This part holds the six clamps for current-transformer leads on the supply board of an energy meter, and keeps 0.2 N·m of screw torque and tugs on the ferruled 1.5 mm² wires off the solder. From the board's top and the screw axes, 6.7 mm apart, each M2×6 screw (head 4×1.3 mm, 3 mm blade) stands 8.1 mm up on a 2×0.91 mm brass bar, which reaches 4.1 mm forward and turns down 3.5 mm behind; a 5.3×5 mm cage, 7.4 high, rises 2 mm from 3.2 mm, and wires enter through 4.2 mm holes 6.2 mm up. A lid closes the back 4.8 mm behind, the housing leaves 41.5 mm across, 8.1 forward and 19.9 up, the 1.6 mm board has edge notches 37.6 mm apart, 2.7 to 6.1 mm behind, and 50,000 a year must resist flame at −20 to 55 °C.

Cages, bars and screws all load from behind, so I open every pocket to the back and the wire funnels to the front. Two mould halves then form the part without slides. At 50,000 a year a tool pays, and glass-filled PA6 V0 is stiff and resists flame.

The cage pockets are 5.7 mm wide, which leaves 1 mm partitions. Over the cage's 5 mm length the torque presses on them with about 0.2 / 0.005 = 40 N.

Above each head the screwdriver's way is 3.4 mm wide: it passes the 3 mm blade but keeps the 4 mm head in. Each funnel narrows from 4.2 to 2 mm just under the bar, so the ferrule runs into the open cage. A groove ends 0.05 mm in front of the bar's leg and stops it when the wire is tugged.

Two pegs key the carrier into the board's notches. Two hexagonal holes, 1.46 mm across flats, grip 1.5 mm studs on the lid. They sit between screwdriver ways, where the plastic is 3.3 mm wide.

CAD program (build123d, mm):

```python
"""CT carrier.

x counts from the middle, y forward from the screw axes, and z up from the top of the contact bars, 8.1 above the board's top.
SEAM_Z, SUPPLY_Z and POLE_Z count from the outside of the housing's floor.
"""

from collections import namedtuple
from build123d import *

SEAM_Z = 37.5  # top of the room that the housing leaves
DRAFT = 0.5
SHUT_OFF = 3
PLAY = 0.2
BOARD_T = 1.6
SUPPLY_Z = 16
SUPPLY_TOP = SUPPLY_Z + BOARD_T
Screw = namedtuple("Screw", "d pitch length head head_h slot blade")
M2 = Screw(2, 0.4, 6, 4, 1.3, 0.5, 3)
POLE_Z = 25.7
CT_PITCH = 6.7
CT_X = [(i - 2.5) * CT_PITCH for i in range(6)]
CAGE_L = 5
CAGE_WALL = 1.5
GAP = 0.3
SNUG = 0.05
STRIP = 0.91
BAR_TIP = 4.1
TAIL_Y = -3.5
CARRIER_X, CARRIER_BACK, CARRIER_FACE, THROAT_Y, PEG_W, PEG_L = 20.5, -4.8, 7.9, BAR_TIP + 2 * SNUG, 1.3, 2
STUD_D = 1.5
STUD_TIGHT = 0.04
STUD_L = 2.5
STUD_Z = 9.5
CARRIER_FOOT, CARRIER_TOP = SUPPLY_TOP - POLE_Z, SEAM_Z - PLAY - POLE_Z
ACCESS = 2.2  # entries are so much wider than the screw, for the collars of DIN 46228-4 ferrules of 1.5 mm2
CUT = Mode.SUBTRACT


def both(half, middle=0):
    return middle - half, middle + half


def block(x, y, z, draft=DRAFT, mode=Mode.ADD, plane=Plane.XY):
    """A block over the ranges x and y at z[0], which narrows toward z[1]."""
    with BuildPart(mode=Mode.PRIVATE) as tapered:
        with BuildSketch():
            Rectangle(x[1] - x[0], y[1] - y[0])
        extrude(amount=abs(z[1] - z[0]), taper=draft)
    foot = Pos(sum(x) / 2, sum(y) / 2, z[0]) * Rot(0 if z[1] > z[0] else 180, 0, 0)
    add(plane * foot * tapered.part, mode=mode)


def carrier_block():
    with BuildPart() as body:
        block(both(CARRIER_X), (CARRIER_FOOT, CARRIER_TOP), (-CARRIER_BACK, -CARRIER_FACE), plane=Plane.XZ)
        split(bisect_by=Plane(Pos(0, CARRIER_BACK, CARRIER_TOP) * Rot(-SHUT_OFF, 0, 0)), keep=Keep.BOTTOM)
    return body.part


def entry_z(screw):
    """The middle of the wire's opening, which is as high as the screw is thick."""
    return -STRIP - screw.d / 2


def cage_size(screw):
    """Width, foot and top of the open cage, whose thread is 1.1 diameters long; its floor shuts the entry as it rises."""
    return screw.d + GAP + 2 * CAGE_WALL, -STRIP - 2 * screw.d, GAP + 1.1 * screw.d


def studs(poles):
    """The lid's studs go into the two outer partitions."""
    return Locations([(x, STUD_Z) for x in both(sum(poles[-2:]) / 2)])


poles = CT_X
screw = M2

back, floor, throat, cone, face = -CARRIER_BACK, -CAGE_L / 2 - PLAY, -THROAT_Y, -THROAT_Y - 1.7, -CARRIER_FACE
(cage_w, foot, top), seat, mouth = cage_size(screw), screw.length - PLAY, (screw.d + ACCESS) / 2
with BuildPart() as pocket:
    for width, z, depth in [(cage_w + 2 * PLAY, (foot - 0.04, top + screw.d + GAP), floor),  # cage
                            (screw.d + 2 * PLAY, (0, screw.length), floor),  # shank
                            (screw.head + 2 * PLAY, (seat, screw.length + screw.head_h + GAP), -screw.head / 2 - PLAY),  # head
                            (screw.d + 2 * PLAY, (CARRIER_FOOT - 1, 0), -TAIL_Y - STRIP / 2 - SNUG),  # leg of the bar
                            (screw.blade + 2 * PLAY, (screw.length, CARRIER_TOP + 1), -screw.head / 2 - PLAY)]:  # screwdriver
        block(both(width / 2), z, (back, depth), plane=Plane.XZ)
    block(both((screw.d + GAP) / 2), (-STRIP, PLAY), (floor, throat), 0, plane=Plane.XZ)  # the bar's tip rests here
    for start, size, end, taper in [(face, mouth, cone, 1), (cone, mouth - 0.1, throat, 30), (cone, screw.d / 2, floor, 0)]:  # funnel
        with BuildSketch(Plane.XZ.offset(start)), Locations((0, entry_z(screw))):
            RegularPolygon(size, 8, major_radius=False, rotation=22.5)
        extrude(amount=end - start, taper=taper)
with BuildPart() as body:
    add(carrier_block())
    for z in [(1.2, CARRIER_TOP - 1.7), (CARRIER_FOOT + 1.1, entry_z(screw) - mouth - 1)]:  # coring
        block(both(CARRIER_X - 1.3), z, (face, throat), mode=CUT, plane=Plane.XZ)
    for left, right in zip(poles, poles[1:]):
        if right - left > 2 * mouth + 4:  # air gap between funnels over 8.2 apart; at this pitch of 6.7 it cuts nothing
            block((left + mouth + 1.2, right - mouth - 1.2), (CARRIER_FOOT + 1.5, 2), (face, throat), mode=CUT, plane=Plane.XZ)
    with Locations([(x, 0) for x in poles]):
        add(pocket.part, mode=CUT)
    for x in both(CARRIER_X - PEG_W / 2):  # pegs key it to the board
        block(both(PEG_W / 2, x), both(BOARD_T - PLAY, CARRIER_FOOT), (back, back - PEG_L), plane=Plane.XZ)
    with BuildSketch(Plane.XZ.offset(back)), studs(poles):  # the flats grip the lid's studs, and the corners take what they crush
        RegularPolygon((STUD_D - STUD_TIGHT) / 2, 6, major_radius=False, rotation=30)
    extrude(amount=-STUD_L - 0.5, mode=CUT)

result = body.part
```
